- Dark face plate of a toy robot, through which two ring-shaped eyes glow. 200,000 needed yearly.
- Position: x from the middle, z from the floor, y = 0 at the shell seam, face toward -y.
- It lies in a 0.55 mm deep recess of an ellipsoidal head: centre z = 62, radius 23.8 mm, half height 22 mm, wall 1.5 mm.
- The frame round it has this symmetrical inner line (x, z): 0, 71.2; 12.2, 69.6; 18.9, 62.8; 19.4, 59; 14.9, 50.3; 6.5, 48.4; 0, 50.8. Its edge leans toward (0, 12, 60), and it stands 0.65 mm above the head.
- Clear light tubes come from behind at x = ±9.7, z = 59.6: about 11.4 mm outside and 9.2 mm inside at the plate. Their ends have upright and level notches 1.2 mm wide.
- Holes of 1.3 mm in the head wall at (±12.5, 67) and (±9.5, 51.3).
- Light may show only at the rings. Fingers, scratches, drops from 0.85 m.

A complete ring cut through the plate would let its centre fall out. Each eye is therefore four arcs, with webs 1 mm wide that pass through the notches in the light tubes. The arcs run from 4.5 to 5.8 mm radius, so the tube ends stand inside them and the light comes out at the surface.

Black ABS blocks the light elsewhere, and moulding gives the curved face its polish together with the eight openings.

The plate is 1 mm thick. It keeps 0.05 mm above the recess for cement and rises 0.5 mm above the head. That is 0.15 mm below the frame, so a fingernail doesn't catch its edge. The domed middle still stands foremost and can be scratched. The outline stays 0.12 mm inside the frame.

Four 1.2 mm pegs locate it and go 0.2 mm past the head's wall, so the cement is applied from inside, away from the visible face.

The model, in build123d:

```python
"""Visor."""

import math
from functools import cache
from build123d import *

FRONT, REAR = -1, 1
LEFT, RIGHT = 1, -1
BOTH = (LEFT, RIGHT)
WALL = 1.5
DRAFT = 0.7  # degrees, on a post unless told; the visor's short pegs and eye openings are straight
SLOPE = math.tan(math.radians(DRAFT))
CEMENT = 0.05
REACH = 28  # from the seam to beyond either shell
HEAD_Z, HEAD_R, HEAD_H = 62, 23.8, 22  # centre, radius in plan, half height
VISOR_LINE = [(0, 71.2), (6.5, 70.9), (12.2, 69.6), (16.6, 66.7), (18.9, 62.8), (19.4, 59), (18.2, 54), (14.9, 50.3), (10.5, 48.6), (6.5, 48.4), (3.8, 49), (1.7, 50.2), (0, 50.8)]
FACE_DEPTH = 0.55
VISOR_RISE = 0.5
VISOR_GAP = 0.12
FACE_APEX = (0, 12, 60)  # the edges of rim and visor lean toward this point
PEG_D = 1.2
VISOR_PEGS = [(12.5, 67), (-12.5, 67), (9.5, 51.3), (-9.5, 51.3)]
EYE_X, EYE_Z, EYE_R, EYE_STROKE, EYE_GAP = 9.7, 59.6, 5.8, 1.3, 1.0


def plane_y(y):
    """A sketch plane across y whose own x and y are the robot's x and z; it faces the front."""
    return Plane.XZ.offset(-y)


def head_y(x, z, grow=0.0):
    """How far the head's surface lies from the seam."""
    return math.sqrt((HEAD_R + grow) ** 2 * (1 - ((z - HEAD_Z) / (HEAD_H + grow)) ** 2) - x * x)


def post(x, z, d, tip, root, slope=SLOPE):
    """A round post or core pin along y: d across at its tip, and wider toward its root."""
    length, at = abs(root - tip), Plane((x, tip, z), z_dir=(0, root - tip, 0))
    return Solid.make_cone(d / 2, d / 2 + slope * length, length, at) if slope else Solid.make_cylinder(d / 2, length, at)


@cache
def ball(side, grow):
    """One half of the head."""
    with BuildPart() as head:
        with BuildSketch(Plane.XZ):
            with Locations((0, HEAD_Z)):
                Ellipse(HEAD_R + grow, HEAD_H + grow)
            split(bisect_by=Plane.YZ, keep=Keep.TOP if side == REAR else Keep.BOTTOM)
        revolve(axis=Axis.Z, revolution_arc=180)
    return head.part


@cache
def face_cone(line, gap=0.0):
    """The cone through an outline on the face, grown by a gap."""
    apex, spots = Vector(FACE_APEX), []
    for x, z in [*line, *[(-x, z) for x, z in line[-2:0:-1]]]:
        k = 1 + gap / math.hypot(x, z - apex.Z)
        x, z = x * k, apex.Z + (z - apex.Z) * k
        spots.append(Vector(x, -head_y(x, z), z) - apex)
    with BuildPart() as cone:
        for y in (-3, -REACH):
            with BuildSketch(plane_y(y)):
                with BuildLine():
                    Spline(*[(p.X * (y - apex.Y) / p.Y, apex.Z + p.Z * (y - apex.Y) / p.Y) for p in spots], periodic=True)
                make_face()
        loft(ruled=True)
    return cone.part


def pegs(points):
    return [post(x, z, PEG_D, 0.2 - head_y(x, z, -WALL), -head_y(x, z), 0) for x, z in points]


def eye_arcs(gap=0.0):
    """Four arcs an eye, through which the light comes."""
    with BuildSketch() as arcs:
        with Locations(*[(hand * EYE_X, EYE_Z) for hand in BOTH]):
            Circle(EYE_R - gap)
            Circle(EYE_R - EYE_STROKE + gap, mode=Mode.SUBTRACT)
            Rectangle(EYE_GAP + 2 * gap, 2 * EYE_R + 1, mode=Mode.SUBTRACT)
            Rectangle(2 * EYE_R + 1, EYE_GAP + 2 * gap, mode=Mode.SUBTRACT)
    return arcs.sketch


with BuildPart() as visor:
    add(ball(FRONT, VISOR_RISE))
    add(face_cone(tuple(VISOR_LINE), -VISOR_GAP), mode=Mode.INTERSECT)
    add(ball(FRONT, CEMENT - FACE_DEPTH), mode=Mode.SUBTRACT)
    with BuildSketch(plane_y(0)):
        add(eye_arcs())
    extrude(amount=REACH, mode=Mode.SUBTRACT)
    add(pegs(VISOR_PEGS))

result = visor.part
```
